On top of a motor bracket, an opening 21 mm wide and 40 mm long gives a key access to the screw that clamps the motor's shaft. It needs a removable cover against light dust, flush with the bracket, and 600 are used a year. The bracket has a recess 37.4 x 45.4 mm and 1 mm deep with 2.2 mm corner radii; from its centre, the opening is shifted 1.5 mm lengthwise toward the motor, and two M3 threads lie on a diagonal, 14 mm across and 17.5 mm along.

Nothing loads this cover, so a flat 1 mm sheet fills the recess flush. I laser-cut it from 5052-H32 at 37 x 45 mm, which leaves 0.2 mm all round. Two 3.4 mm holes take the screws.

A flush plate with so little play is hard to lift out, so it gets a half-round notch of 2 mm radius for a screwdriver tip. The notch has to be at the end away from the motor. There the sheet overlaps the opening by 4 mm, and 2 mm remain behind the notch. At the motor's end the overlap is only 1 mm, and the notch would break into the opening.

CAD program (CadQuery, mm):

```python
"""Bracket lid."""

import cadquery as cq

CLEARANCE = {3: 3.4, 4: 4.5, 5: 5.5, 6: 6.6}
LID_W = 37
LID_L = 45
LID_T = 1
LID_R = 2
LID_NOTCH = 4
LID_HOLES = [(-14, -17.5), (14, 17.5)]

lid = (
    cq.Workplane("XY")
    .rect(LID_W, LID_L)
    .extrude(LID_T)
    .edges("|Z")
    .fillet(LID_R)
)
lid = lid.cut(
    cq.Workplane("XY").pushPoints(LID_HOLES).circle(CLEARANCE[3] / 2).extrude(LID_T)
)
# notch to lift it by
lid = lid.cut(
    cq.Workplane("XY").center(0, LID_L / 2).circle(LID_NOTCH / 2).extrude(LID_T)
)

result = lid
```
